An artificial beetle's folded right wing lies under a hard cover, which must swing up to let the wing out.

- Datum: x = 0 at the midline with the right side negative, y toward the tail, z up. The back's deck is at z = 15 mm.
- Hinge axis through (-5, 2.6, 19.6), along (-0.72, -0.62, -0.31). The fork there is 2.8 mm wide with a 1.4 mm slot and a nose of 1.2 mm radius. Its pin is 0.67 mm thick and goes in from the outer, front end of the axis.
- A 0.1 mm cord, 0.2 mm wide, turns the cover at 1.05 mm radius with 0.54 mN m, through 42°.
- A middle plate is 3.4 mm in half width at y = 0.7, 1.6 at y = 6, and ends at y = 9.8. Behind it lies the left cover.
- Cover the back to y = 33, within 15 mm of the midline and below z = 23.
- From y = 7 to 15 the wing leaves sideways: keep the edge at z = 15 or higher.
- Looks like a beetle's. 50 a year.

The cover is a thin, double-curved shell needed 50 times a year, so it is printed in resin, with the supports inside, where their marks do not show. The wall is 0.6 mm. At roughly 0.4 g, with its centre about 12 mm from the hinge line, the cover needs some 0.05 mN m to lift, a tenth of what the cord gives.

The hinge is a 1.2 mm tongue, which leaves 0.1 mm on each side in the slot. It carries the cord's groove and an eye to glue it in. A pad inside the shell spreads the hinge's load, since the tongue alone would meet only thin wall. The shell is cut away round the fork's nose. The 0.7 mm bore is drilled and runs on outward along the axis, so that the pin can enter.

The inner edge runs 0.1 mm from the midline and slants off round the middle plate. The lower edge arches to 15.4 mm over the wing's root. A raised rim follows that edge, and two low swellings at shoulder and tail give the beetle's look.

The part in build123d (millimetres):

```python
"""Right wing case."""

import math
from bisect import bisect
from functools import cache
from itertools import accumulate
from types import SimpleNamespace as Sizes
from build123d import *

WALL = 0.6
GLUE = 0.03
RIM = (0.3, 0.45)
WING_CASE = [  # y, half width, top, fullness
    (0.7, 11.7, 21.4, 2.3), (1.6, 12.8, 21.8, 2.6), (3.2, 13.5, 22.0, 2.8), (10, 13.4, 21.9, 2.7), (16, 13.5, 21.4, 2.7),
    (21, 13.2, 20.9, 2.8), (25, 12.5, 20.4, 2.9), (33.3, 11.4, 19.8, 3.0)]
CASE_WIDEST, CASE_TAIL = 14, 5.6
CASE_EDGE = [(0, 14.6), (4, 14.6), (7, 15.2), (10, 15.4), (15, 15.0), (22, 14.6), (34, 14.6)]  # y, z: the wings leave under its arch
CASE_INNER_EDGE = [(0.1, 34), (0.1, 10.4), (2.1, 6), (3.4, 4.3), (7.6, 0)]
CALLI = [((10.4, 4.6), 2.6, 0.3), ((7.2, 27.6), 3, 0.35)]  # the swellings at shoulder and tail: x and y, radius, proud
TONGUE = 1.2
FORK = 2.8
PIN_HOLE = 0.7
FLANGE, GROOVE, TENDON_EYE, LUG_BEYOND = 0.15, 0.35, 0.4, 0.65  # a drum's groove passes under its neck or lug, through an eye
SMALL_DRUM = Sizes(tendon="Tendon", r=1.05, neck=1.4, eye=1.0)
CASE_AT, CASE_AXIS, CASE_PULL, CASE_RANGE = (5, 2.6, 19.6), (0.72, -0.62, -0.31), (0.44, 0.07, 0.89), [0, 42]
ROCKER_NOSE = 1.2
CUT = Mode.SUBTRACT
LENGTHWISE = Plane((0, 0, 0), x_dir=(0, 1, 0), z_dir=(0, 0, 1))


def section(x, y0, y1, z0, z1, n, mid):
    """The outline across X at x: y0 to y1 wide at height mid, z0 to z1 high, of fullness n."""
    y, half, edges = (y0 + y1) / 2, (y1 - y0) / 2, []
    for high in (z1 - mid, z0 - mid):
        turns = [k * math.pi / 200 for k in range(201)]
        rise = [abs(math.sin(t)) ** (2 / n) if 0 < k < 200 else 0 for k, t in enumerate(turns)]
        fine = [Vector(x, y + half * math.copysign(abs(math.cos(t)) ** (2 / n), math.cos(t)), mid + high * r) for t, r in zip(turns, rise)]
        run = [0, *accumulate((b - a).length for a, b in zip(fine, fine[1:]))]
        spots = [(bisect(run, s := run[-1] * k / 8) - 1, s) for k in range(1, 8)]
        points = [fine[0], *(fine[i] + (fine[i + 1] - fine[i]) * ((s - run[i]) / (run[i + 1] - run[i])) for i, s in spots), fine[-1]]
        ways = [Vector(0, 0, way * high).normalized() * (run[-1] / 8) for way in (1, -1)]
        edges.append(Edge.make_spline(points, ways, parameters=list(range(9)), scale=False))
    return Wire(edges)


def dome(row, depth):
    """Rows that close the last row over that depth."""
    x, y0, y1, z0, z1, n, mid = row
    y = (y0 + y1) / 2
    return [(x - depth * (1 - math.sqrt(1 - f * f)), y + (y0 - y) * f, y + (y1 - y) * f, mid + (z0 - mid) * f, mid + (z1 - mid) * f, n, mid)
            for f in (1, 0.97, 0.9, 0.8, 0.65, 0.5, 0.35, 0.2)]


def even(rows, count):
    """Rows at even steps, on curves that pass through the given ones and never overshoot them."""
    steps = [math.hypot(b[0] - a[0], max(abs(v - u) for u, v in zip(a[1:5], b[1:5]))) for a, b in zip(rows, rows[1:])]
    rates = [[(v - u) / h for u, v in zip(a, b)] for a, b, h in zip(rows, rows[1:], steps)]
    slopes = [rates[0], *([2 * p * q / (p + q) if p * q > 0 else 0 for p, q in zip(a, b)] for a, b in zip(rates, rates[1:])), rates[-1]]
    out = []
    for i in range(count):
        s, k = i * sum(steps) / (count - 1), 0
        while k < len(steps) - 1 and s > steps[k]:
            s, k = s - steps[k], k + 1
        t, h = s / steps[k], steps[k]
        out.append([(1 + 2 * t) * (1 - t) ** 2 * a + t * (1 - t) ** 2 * h * p + t * t * (3 - 2 * t) * b + t * t * (t - 1) * h * q
                    for a, b, p, q in zip(rows[k], rows[k + 1], slopes[k], slopes[k + 1])])
    return out


def body(rows, wall=0.0, tail=0.0, at=Plane.XY, count=20):
    """A smooth solid along X through rows (x, y0, y1, z0, z1, n, mid), domed over its last tail mm. With wall: the room inside."""
    if wall:
        def slope(k, i):
            a, b = rows[max(k - 1, 0)], rows[min(k + 1, len(rows) - 1)]
            return (b[i] - a[i]) / (b[0] - a[0])
        rows = [(r[0], *(r[i] + wall * math.hypot(1, slope(k, i)) * (1 if i % 2 else -1) for i in range(1, 5)), *r[5:]) for k, r in enumerate(rows)]
        rows = [(rows[0][0] - 0.05, *rows[0][1:]), *rows[1:-1], (rows[-1][0] - wall, *rows[-1][1:])]
    if tail:
        rows = rows[:-1] + dome(rows[-1], tail - wall)
    return Solid.make_loft([at * section(*r) for r in even(rows, count)])


@cache
def case_body(wall=0.0, wider=0.0):
    return body([(y + wider * y / WING_CASE[-1][0], -w - wider, w + wider, CASE_WIDEST - 5, top, n, CASE_WIDEST) for y, w, top, n in WING_CASE], wall, CASE_TAIL, LENGTHWISE, 30)


def rod(a, b, d):
    a, b = Vector(a), Vector(b)
    return Solid.make_cylinder(d / 2, (b - a).length, Plane(a, z_dir=b - a))


def block(x0, x1, y0, y1, z0, z1):
    return Solid.make_box(abs(x1 - x0), abs(y1 - y0), abs(z1 - z0), Plane((min(x0, x1), min(y0, y1), min(z0, z1))))


def prism(points, z0, z1):
    return Solid.extrude(Face(Wire.make_polygon([(x, y, z0) for x, y in points])), (0, 0, z1 - z0))


def frame(at, x, z):
    z = Vector(z).normalized()
    return Location(Plane(at, x_dir=Vector(x) - z * Vector(x).dot(z), z_dir=z))


def surface_frame(shell, start, heading):
    """The place where a ray first meets the shell, Z pointing out of it."""
    point, normal = shell.find_intersection_points(Axis(start, heading))[0]
    return frame(point, (0, 1, 0), normal)


CASE = frame(CASE_AT, CASE_PULL, CASE_AXIS)
CASE_DRUM = CASE * Rot(0, 0, -CASE_RANGE[1] / 2)


def pin_hole(length=3.0, d=PIN_HOLE):
    return rod((0, 0, -length / 2), (0, 0, length / 2), d)


def eye_frame(drum):
    """The middle of a drum's eye, Z along it."""
    return frame((drum.eye, 0, 0), (1, 0, 0), (0, 1, 0))


def groove(drum):
    """The tendon's way round a drum, and its eye toward +X."""
    with BuildPart() as way_round:
        Cylinder(drum.r + FLANGE + GLUE, GROOVE)
        Cylinder(drum.r, GROOVE, mode=CUT)
        add(eye_frame(drum) * pin_hole(drum.neck + 1, TENDON_EYE))
    return way_round.part


def tongue(drum, length=None, thick=TONGUE):
    """A drum's blank, with the neck that carries it toward +X, or with only a lug for its eye."""
    with BuildPart() as part:
        with BuildSketch():
            Rectangle(length or drum.eye + LUG_BEYOND, drum.neck, align=(Align.MIN, Align.CENTER))
            if not length:
                Circle(drum.eye + LUG_BEYOND, mode=Mode.INTERSECT)
            Circle(drum.r + FLANGE)
        extrude(amount=thick / 2, both=True)
    return part.part


def below_case_edge(raised):
    with BuildPart() as below:
        with BuildSketch(Plane.YZ):
            with BuildLine():
                edge = Spline(*((y, z + raised) for y, z in CASE_EDGE))
                Polyline(edge @ 1, (34, 5), (0, 5), edge @ 0)
            make_face()
        extrude(amount=15)
    return below.part


@cache
def make_left_wing_case():
    plan = [*CASE_INNER_EDGE, (15, 0), (15, 34)]
    with BuildPart() as case:
        add(case_body())
        add(Pos(0, 0, 0.15) * case_body() & block(0, 0.8, 10.6, 29, 18, 24))  # bead along the suture
        add(case_body(wider=RIM[0]) & below_case_edge(RIM[1]) & block(0, 15, 1.2, 35, 14.3, 18))
        for at, radius, proud in CALLI:
            with Locations(surface_frame(case_body(), (*at, 30), (0, 0, -1)) * Pos(0, 0, proud - radius)):
                Sphere(radius, rotation=(90, 0, 0))
        add(case_body(WALL), mode=CUT)
        add(prism(plan, 10, 25), mode=Mode.INTERSECT)
        add(below_case_edge(0), mode=CUT)
        add(CASE_DRUM * block(1.1, 4, -1.2, 1.2, -1.9, 1.9) & case_body(WALL / 3))  # pad that spreads the hinge's load
        add(CASE * pin_hole(FORK + 0.3, 2 * ROCKER_NOSE + 0.3), mode=CUT)
        add(CASE_DRUM * tongue(SMALL_DRUM, 4) & case_body(WALL / 2))
        add([CASE * rod((0, 0, -TONGUE), (0, 0, 6), PIN_HOLE), CASE_DRUM * groove(SMALL_DRUM)], mode=CUT)
    return case.part


left = make_left_wing_case()
about = Plane.YZ

with BuildPart() as right:
    mirror(left, about)

result = right.part
```
